- Carries the tyre of a toy robot's driven wheel and takes torque from a gear motor.
- Datum: middle plane of the tyre; z along the axle, away from the support, mm.
- Ball bearing: 32 outside, 7 wide, centred on z 0, on a fixed sleeve. Its inner ring, 23.8 across, must not be touched.
- Fixed nose inside the wheel: 18 across up to z 8.9, then two screw heads up to z 10.5.
- Motor shaft: 3 across with a flat 1 from its axis, ends at z 16.5.
- Tyre: 11 wide, free bore 37.2, to be stretched by 0.8, with a bead 5 wide and 1 high.
- Loads: 40 N radial; 0.26 N m from the motor, 0.4 N m by hand.
- The wheel must come off with its tyre on.
- Beyond the tyre, stay within 12 of the axle.
- Yearly need: 1,500.

Two fits on one axis decide this part: a press seat for the bearing and a close bore for the shaft. Only about 2 mm of wall remains between the seat and the tyre's groove, and a thread is needed too. I turn it from aluminium 6061 bar, which holds the seat 0.02 mm under the bearing's size.

The bearing stops against a shoulder that starts at 29.5 mm diameter; further in, the face is relieved by 0.5 mm, so only the outer ring is touched. Beyond it, a cup 20.5 mm outside and 18.75 mm inside passes over the fixed nose with about 0.4 mm all round. Its floor at z 11 clears the screw heads by 0.5 mm.

The last 7 mm are solid round the shaft. An M3 set screw at z 14 bears on the flat. It lies beside the tyre, so a key reaches it with the tyre on. The rim is 38 mm across, with a groove for the bead.

The model, in CadQuery:

```python
"""Drive hub. Its ball bearing, in the tyre's plane, carries the weight; the cup over the gearbox takes the torque by a set screw."""

import cadquery as cq

METAL_PRESS = 0.02
RING_SLIP = 0.02  # play of a shaft in an inner ring or a reamed hub
DRIVE_R = 25
TYRE_W, TYRE_H = 11, 6
BEAD_W = 5
BEAD_H = 1
WHEEL_BEARING = (20, 23.8, 32, 7)  # 6804, in the drive wheel: bore, inner ring, outside, width
TURNED_CHAMFER = 0.4
MOTOR_SHAFT_D = 3
CUP_D, CUP_BORE, CUP_FLOOR, HUB_END = 20.5, 18.75, 11, 18  # of the drive hub, from the wheel's middle
HUB_RELIEF_D, HUB_RELIEF_L = 29.5, 0.5  # the seat's shoulder bears on the outer ring only
HUB_SCREW_X = 14


def section(*points):
    """A half section of (radius, z) corners, to revolve about z."""
    return cq.Workplane("XZ").polyline(points).close()


c, half, ring_z = TURNED_CHAMFER, TYRE_W / 2, WHEEL_BEARING[3] / 2
rim, cup, seat, shaft = DRIVE_R - TYRE_H, CUP_D / 2, (WHEEL_BEARING[2] - METAL_PRESS) / 2, (MOTOR_SHAFT_D + RING_SLIP) / 2
hub = section((shaft, HUB_END), (cup - c, HUB_END), (cup, HUB_END - c), (cup, half), (rim - c, half), (rim, half - c),
              (rim, BEAD_W / 2), (rim - BEAD_H, BEAD_W / 2), (rim - BEAD_H, -BEAD_W / 2), (rim, -BEAD_W / 2),
              (rim, c - half), (rim - c, -half), (seat + c, -half), (seat, c - half), (seat, ring_z),
              (HUB_RELIEF_D / 2, ring_z), (HUB_RELIEF_D / 2, ring_z + HUB_RELIEF_L), (CUP_BORE / 2, ring_z + HUB_RELIEF_L),
              (CUP_BORE / 2, CUP_FLOOR), (shaft + c, CUP_FLOOR), (shaft, CUP_FLOOR + c)).revolve(360, (0, 0, 0), (0, 1, 0))
screw_hole = cq.Workplane("YZ", origin=(0, 0, HUB_SCREW_X)).circle(3 / 2).extrude(CUP_D)

result = hub.cut(screw_hole)
```
